On top of a small classroom robot, this part holds the display, lamps and sensors and takes 50 g of toy bricks, whose 4.8 mm pins stand at 8 mm pitch. Measured from its centre, x forward and y left in mm, three M2 screws fix it to pillars at (27.2, ±16.8) and (−26.5, 0). Leaded parts sit at these places: two 20.2 mm square dot blocks at (−7.8, ±10.15), a ranging-module socket at (13.7, 0), lamps at (20, ±23.9), a cable header at (−21.3, 0), a trimmer at (36, 0), and obstacle sensors at (24.6, ±23), turned 30° outward. Their leads are 0.5 to 0.64 mm. Rows of leads run along y, centred on these places: two rows of eight at 2.5 mm pitch, 15 mm apart, for each dot block; two rows of four at 2.54 mm pitch, 2.54 mm apart, for the socket; four at 1.6 mm for each lamp; nine at 2.5 mm for the header; and four at 2 mm for each sensor, whose row turns with it. The trimmer's three leads are at (36, ±2.54) and (33.46, 0). The header, trimmer and sensors hang under the part, and the rest stand on top. It may fill a 95 mm circle, and a hand may push it sideways with 10 N. The yearly need is 10,000.

The display, lamps and sensors need wiring as well as support, so the part is a drilled and etched FR4 board, 1.6 mm thick. It is a plain 85 mm circle: nothing passes through its edge, and a round rim has no corners to catch a hand.

The bricks get four 4.8 mm holes at x ±4 and y ±36. Each pair is one brick pitch apart, and the pairs are 72 mm, or nine pitches, apart, so what is built on both sides stays on the bricks' pitch. They lie outside the dot blocks, whose edges end at y 20.25, and keep 3.9 mm of board to the rim.

The pillar holes are 2.2 mm for M2 screws. Lead holes are 0.8 to 1 mm, which passes the diagonal of each lead: 0.71 mm for a 0.5 mm square one and 0.91 mm for a 0.64 mm pin.

The model, in CadQuery:

```python
"""Upper deck."""

import cadquery as cq

SIDES = (-1, 1)  # right, left
DECK_D, DECK_T = 85, 1.6
PILLARS = [(27.2, -16.8), (27.2, 16.8), (-26.5, 0)]
BRICK_HOLE = 4.8
BRICK_PITCH = 8
BRICK_SPAN = 9
BRICK_Y = BRICK_SPAN * BRICK_PITCH / 2
BRICK_HOLES = [(end * BRICK_PITCH / 2, side * BRICK_Y) for side in SIDES for end in SIDES]
SCREW_HOLE = 2.2
PITCH = 2.54
BLOCK_PITCH = 20.3
DOTS = 8
DOT_PITCH = 2.5
BLOCK_ROWS = 15
LAMP_PITCH = 1.6
XH_WAYS = 9
XH_PITCH = 2.5


def row(count, pitch, x=0):
    """Places along y, centred."""
    return [(x, (k - (count - 1) / 2) * pitch) for k in range(count)]


def two_rows(count, pitch, apart):
    """Places numbered round the part: down the rear row and back up the front one."""
    return row(count, pitch, -apart / 2)[::-1] + row(count, pitch, apart / 2)


LEADS = {
    "block": (two_rows(DOTS, DOT_PITCH, BLOCK_ROWS), 0.8),
    "lamp": (row(4, LAMP_PITCH), 0.9),
    "socket": (two_rows(4, PITCH, PITCH), 1),
    "sensor": (row(4, 2), 0.9),
    "trimmer": ([(0, -PITCH), (PITCH, 0), (0, PITCH)], 0.8),
    "header": (row(XH_WAYS, XH_PITCH), 1),
}
TOP, UNDER, SPLAY, CABLE_X = 1, -1, 30, -21.3
UPPER_SEATS = {
    "upper header": ("header", CABLE_X, 0, 0, UNDER),
    "socket": ("socket", 13.7, 0, 0, TOP),
    "obstacle trimmer": ("trimmer", 36, 0, 180, UNDER),
    **{f"block {side}": ("block", -7.8, side * BLOCK_PITCH / 2, 0, TOP) for side in SIDES},
    **{f"lamp {side}": ("lamp", 20, side * 23.9, 0, TOP) for side in SIDES},
    **{f"obstacle sensor {side}": ("sensor", 24.6, side * 23, side * SPLAY, UNDER) for side in SIDES},
}


def seat(name):
    """The frame of a part on its deck."""
    _, x, y, turn, face = UPPER_SEATS[name]
    return cq.Location((x, y, 0), (0, 0, 1), turn) * cq.Location((0, 0, 0), (1, 0, 0), 180 * (face == UNDER))


def on_deck(name, places):
    """Places in a part's own frame, as x and y on its deck."""
    return [(seat(name) * cq.Location((x, y, 0))).toTuple()[0][:2] for x, y in places]


def lead_holes(seats):
    """The plated holes under a deck's parts: diameter and places."""
    return [(LEADS[kind][1], on_deck(name, LEADS[kind][0])) for name, (kind, *_) in seats.items()]


deck = (
    cq.Workplane("XY")
    .circle(DECK_D / 2)
    .extrude(DECK_T)
    .faces(">Z")
    .workplane(origin=(0, 0, 0))
    .pushPoints(PILLARS)
    .hole(SCREW_HOLE)
    .pushPoints(BRICK_HOLES)
    .hole(BRICK_HOLE)
)
for diameter, places in lead_holes(UPPER_SEATS):
    deck = deck.pushPoints(places).hole(diameter)

result = deck
```
